The rotor of a cooling fan turns on this part at up to 2,300 rpm for five years. Zero is the outer face of the outer ball bearing, positive toward the impeller.

Two bearings of 3 mm bore sit at 0 to 3 mm and 10.5 to 13.5 mm. A 3 N spring between the second bearing and the hub pulls the shaft toward the impeller, so the shaft must bear on the first bearing's inner ring at zero. It must slide in both bearings for the spring to take up the play. It is assembled from the impeller side, and whatever holds it is added afterwards.

The plastic hub is moulded round it from 16.2 mm; the hub's outer face is at 22 mm. A label closes the housing at -2.35 mm and must not be touched. Fans needed: 100,000 a year, one shaft each.

Sliding fits call for a hard, smooth surface, so the shaft is stainless steel 420, headed from wire, grooved, then hardened and ground to 2.99 mm. That leaves 0.01 mm in the bearings.

It is 22 mm long, from -1.5 to 20.5 mm, which keeps it 0.85 mm off the label and 1.5 mm under the hub's outer face.

At the free end a groove 1.9 mm across takes a standard 0.5 mm retaining clip. The clip goes on after the shaft has passed both bearings, and bears on the inner ring at zero.

At the other end, a 4 mm head with a conical underside sits inside the plastic, so the spring load cannot pull the shaft out of the hub. Heading forms it without turning the whole length down from thicker bar. The free end has a 0.3 mm chamfer to enter the bearings.

CAD program (CadQuery, mm):

```python
"""Shaft. z = 0 is its free end, at -1.5 mm in the brief; z runs toward the impeller.
TUBE_FROM (the brief's zero) and SHAFT_FROM (the free end) count from the housing's back, at -2.5 mm in the brief."""

import cadquery as cq

TUBE_FROM = 2.5
SHAFT_D, SHAFT_FROM, SHAFT_L, SHAFT_HEAD, CLIP_GROOVE, CLIP_T = 2.99, 1, 22, (4, 1.2), 1.9, 0.5  # slides in the bearings

r, head_r, neck, groove = SHAFT_D / 2, SHAFT_HEAD[0] / 2, SHAFT_L - SHAFT_HEAD[1], TUBE_FROM - CLIP_T - SHAFT_FROM
tip = [(0, 0), (r - 0.3, 0), (r, 0.3)]
seat = [(r, groove), (CLIP_GROOVE / 2, groove), (CLIP_GROOVE / 2, groove + CLIP_T + 0.05), (r, groove + CLIP_T + 0.05)]
head = [(r, neck), (head_r, neck + 0.5), (head_r, SHAFT_L - 0.25), (head_r - 0.25, SHAFT_L), (0, SHAFT_L)]
profile = tip + seat + head

result = cq.Workplane("XZ").polyline(profile).close().revolve(360, (0, 0, 0), (0, 1, 0))
```
